A drum has six upright faces, and their upper edges must be tied together at the corners. The same part carries the lid. Sizes are from the drum's axis, square to a face, then along that face from its middle toward the corner.

- Rails under the part, on both faces: M8 threads at 343 out, 77 and 137 along. The rails reach inward to 322 and end 160 along.
- Lid on top: M8 screws at 311 out, 77 along, on both faces, and one on the corner's own line, 346 out. The lid's edge is 323 out. It is removed from above, with no access below.
- Corner covers below: outer face at 362, rounded to a radius of 70.
- Load: each face pulls outward with up to 1.5 kN, shared by the parts at its two ends, plus the lid's weight.
- 240 are needed each year.

Apart from the lid's small weight, the forces lie in the plane of the part, so I cut a flat, bent-round strip from 4 mm S235. One segment for each corner nests far better on a sheet than a closed ring more than 700 across.

The outer edge follows the covers at 362 with a radius of 70. The inner edge is at 297, which gives the lid a seat 26 mm wide. Each end stops 50 from the middle of its face, past the rail screw at 77.

Four 9 mm holes take the screws into the rails. The lid's three screws need threads that can't be reached from below, so press nuts go into drilled holes of 10.5. At 311 out, a nut 12.7 across ends at 317.4 and clears the rail's edge at 322. The third nut, on the corner's line, lies beyond the rails' ends. Three further 9 mm holes stay free.

The part in OpenSCAD (millimetres):

```openscad
// Rim segment.

$fn = 96;

CLEAR_8 = 9;  // clearance hole, M8
PRESS_NUT_HOLE = 10.5;
DRUM_R = 360;
DRUM_CORNER = 68;
RIM_SCREW_R = 343;
RIM_SCREWS = [77, 137];
COVER_T = 2;
RIM_T = 4;
RIM_START = 50;
RIM_INNER = 297;
RIM_INNER_CORNER = 135;
RIM_END_CORNER = 15;
RIM_SPARE = 378;
LID_SCREW_R = 311;
LID_CORNER_SCREW = 346;

ARC_STEPS = 40;  // segments in each rounded corner
eps = 0.1;

// A point of the plane, turned about the origin.
function turned(point, angle) =
    [point.x * cos(angle) - point.y * sin(angle),
     point.x * sin(angle) + point.y * cos(angle)];

// The two mirrored points on the faces or sides next to a corner that lies on +x.
function beside_corner(out, along, angle = 30) =
    let (p = turned([out, along], -angle))
    [p, [p.x, -p.y]];

function unit(v) = v / norm(v);

// The arc of radius r that rounds the corner between two neighbouring points.
function corner_arc(before, corner, after, r) =
    let (
        u = unit(before - corner),
        v = unit(after - corner),
        half = acos(u * v) / 2,
        centre = corner + unit(u + v) * r / sin(half),
        from = corner + u * r / tan(half) - centre,
        sweep = -sign(cross(u, v)) * (180 - 2 * half)
    )
    [for (i = [0 : ARC_STEPS]) centre + turned(from, sweep * i / ARC_STEPS)];

// A polygon of [point, corner radius].
module rounded(corners) {
    n = len(corners);
    polygon([
        for (i = [0 : n - 1])
            each corner_arc(corners[(i + n - 1) % n][0], corners[i][0],
                            corners[(i + 1) % n][0], corners[i][1])
    ]);
}

module holes(points, d) {
    for (p = points)
        translate([p.x, p.y, -eps])
            cylinder(d = d, h = RIM_T + 2 * eps);
}

RIM_NUTS = [[LID_CORNER_SCREW, 0], each beside_corner(LID_SCREW_R, RIM_SCREWS[0])];

outside = DRUM_R + COVER_T;
outer_ends = beside_corner(outside, RIM_START);
inner_ends = beside_corner(RIM_INNER, RIM_START);

difference() {
    linear_extrude(RIM_T)
        rounded([
            [outer_ends[0], RIM_END_CORNER],
            [[outside / cos(30), 0], DRUM_CORNER + COVER_T],
            [outer_ends[1], RIM_END_CORNER],
            [inner_ends[1], RIM_END_CORNER],
            [[RIM_INNER / cos(30), 0], RIM_INNER_CORNER],
            [inner_ends[0], RIM_END_CORNER]
        ]);

    holes([
        for (y = RIM_SCREWS) each beside_corner(RIM_SCREW_R, y),
        each beside_corner(LID_SCREW_R, RIM_SCREWS[1]),
        [RIM_SPARE, 0]
    ], CLEAR_8);

    holes(RIM_NUTS, PRESS_NUT_HOLE);
}
```
